- Links a crank high on a robot's lower leg to the foot, so that the foot follows the crank.
- Ball centres: 345 mm apart, matching the leg within a few tenths, or the foot won't stay parallel to the crank.
- Each end takes a male M6 rod end with right-hand thread: 36 mm from ball centre to stud tip, 22 mm of it threaded, with a 3 mm jam nut.
- The crank is 56 mm long and gives 36 N m at most. At the end of its travel it stands 70 degrees off square to the rod.
- Load reverses with each step.
- Light weight counts, as it swings with the leg.
- Indoors; 20 a year.

At the end of travel the crank's lever shrinks to 56 × cos 70° = 19 mm, so 36 N m becomes 1.9 kN, push or pull. Push decides, because a slim rod buckles first.

A 12 mm bar of 7075-T6 over 345 mm buckles at π² × 71,000 × 1,018 / 345² = 6.0 kN, three times the load. At 8 mm it would be 1.2 kN and would fail. Steel would be nearly three times as heavy at this diameter.

The bar is 301 mm long. With 14 mm of each stud screwed in, the ball centres come to 345. The threads are 18 mm deep, so there is room to adjust. Both are right-hand, so length is set before fitting, in half turns of 0.5 mm, and held by the jam nuts.

It is bar stock, faced, chamfered and tapped in the lathe.

The model, in CadQuery:

```python
"""Foot rod."""

import cadquery as cq

TARSUS = 345  # foot drive to ankle
LEAD = 0.5  # lead-in chamfers
PITCH = {2.5: 0.45, 3: 0.5, 4: 0.7, 5: 0.8, 6: 1, 8: 1.25}
ROD_D = 12
ROD_END = {8: (12, 9, 24, 15.88, 42, 25), 6: (9, 6.75, 20, 12.7, 36, 22)}  # ball width, eye width, eye, ball, length, thread
ROD_THREAD_IN = {8: 16, 6: 14}


def tap(body, face, m, depth):
    """Blind threads from an end face, with the core hole two pitches deeper."""
    core = round(m - PITCH[m], 1)
    return body.faces(face).workplane(origin=(0, 0, 0)).cboreHole(core, m, depth, depth + 2 * PITCH[m])


def rod_gap(m):
    """From a rod end's ball to the rod."""
    return ROD_END[m][4] - ROD_THREAD_IN[m]


m = 6
centres = TARSUS

length = centres - 2 * rod_gap(m)
bar = cq.Workplane("XY").circle(ROD_D / 2).extrude(length).faces("<Z or >Z").edges().chamfer(LEAD)
bar = tap(bar, "<Z", m, ROD_THREAD_IN[m] + 4)
bar = tap(bar, ">Z", m, ROD_THREAD_IN[m] + 4)

result = bar
```
